- Drives a swimming robot from inside a duct; clockwise seen from astern is ahead. Five a year of this hand.
- Datum: end face of the motor's bell, on the shaft axis; z aft, in mm.
- Bell: 22 in diameter, bevelled to 20 at its end.
- Shaft: 3 in diameter, with a flat 1 from the axis that starts at z 1; M3 thread from z 21 to the end at 28.5. A lock nut is 4 high.
- Duct: 32 bore, from z 11 to 37. Play and print tolerance can shift the axis by up to 0.7.
- Wanted: 5 N at rest and 2.5 N at 1.4 m/s, at 8,500 rpm, for about 0.020 N m. The motor peaks at 0.030 N m.
- It also runs astern, in pool water.

The duct and its play fix the diameter: 30.2 mm leaves 0.9 mm at the tips, of which 0.7 may be used up. Three blades with 25 mm pitch should give the thrust within the torque; that needs a tank test.

The hub starts at 20 mm to meet the bell's bevel and narrows to 8 mm ahead of the blades, so the water follows it into the duct. It ends at z 23, which leaves 5.5 mm of shaft for the nut.

The bore has a flat to take the torque. Its first 1.5 mm is round, because the shaft is still round there.

At the hub a blade is about 8 mm wide and 2 mm thick. A third of 5 N, 7 mm out, bends it with some 2.2 MPa, so PA12 is strong enough. Powder printing makes the twisted blades without tooling, standing on the hub.

The model, in FreeCAD:

```python
"""Right propeller."""

import math
import FreeCAD as App
import Part
from FreeCAD import Vector

PUSH_FIT = 0.2            # where a screw, a nut or glue then holds the two
MOTOR_SHAFT = 3
SHAFT_FLAT = 1                              # from the axis
PROP_D, PROP_PITCH, PROP_BLADES, PROP_HUB = 30.2, 25, 3, 23
HUB_FAIRING = [(10, 1), (6.6, 6.5), (4, 15)]            # radius, height
BLADE_Z, BLADE_SECTIONS = 18.5, [(2.5, 7, 2.2), (7, 10.5, 1.7), (11, 13, 1.4), (15.5, 10, 1.2)]      # radius, chord, thickness
UP = Vector(0, 0, 1)


def slot(x, z, length, width, angle):
    """A slot outline across the x axis, turned about its centre."""
    r = width / 2
    h = length / 2 - r
    a, b = Vector(x, -h, z - r), Vector(x, h, z - r)
    c, d = Vector(x, h, z + r), Vector(x, -h, z + r)
    wire = Part.Wire([
        Part.LineSegment(a, b).toShape(),
        Part.Arc(b, Vector(x, h + r, z), c).toShape(),
        Part.LineSegment(c, d).toShape(),
        Part.Arc(d, Vector(x, -h - r, z), a).toShape(),
    ])
    return wire.rotated(Vector(x, 0, z), Vector(1, 0, 0), angle)


hand = 1

sections = [
    slot(radius, BLADE_Z, chord, thick, hand * math.degrees(math.atan(PROP_PITCH / (2 * math.pi * radius))))
    for radius, chord, thick in BLADE_SECTIONS
]
blade = Part.makeLoft(sections, True, False, False, 8)
blade = blade.common(Part.makeCylinder(PROP_D / 2, PROP_HUB))

fairing = [Vector(r, 0, z) for r, z in HUB_FAIRING]
outline = Part.makePolygon([
    fairing[-1],
    Vector(HUB_FAIRING[-1][0], 0, PROP_HUB),
    Vector(0, 0, PROP_HUB),
    Vector(0, 0, 0),
    Vector(HUB_FAIRING[0][0], 0, 0),
    fairing[0],
])
profile = Part.Face(Part.Wire([Part.Arc(*fairing).toShape()] + outline.Edges))
prop = profile.revolve(Vector(0, 0, 0), UP, 360)
prop = prop.multiFuse([
    blade.rotated(Vector(0, 0, 0), UP, 30 + i * 360 / PROP_BLADES) for i in range(PROP_BLADES)
])

# D-shaped bore above a round, chamfered mouth
bore_r = (MOTOR_SHAFT + PUSH_FIT) / 2
mouth, lead_in = 1.5, 0.3
bore = Part.makeCylinder(bore_r, PROP_HUB - mouth, Vector(0, 0, mouth))
bore = bore.cut(Part.makeBox(2, 4, PROP_HUB, Vector(SHAFT_FLAT + PUSH_FIT / 2, -2, 0)))
prop = prop.cut(bore)
prop = prop.cut(Part.makeCylinder(bore_r, mouth))
prop = prop.cut(Part.makeCone(bore_r + lead_in, bore_r, lead_in))

result = prop
Part.show(result)
```
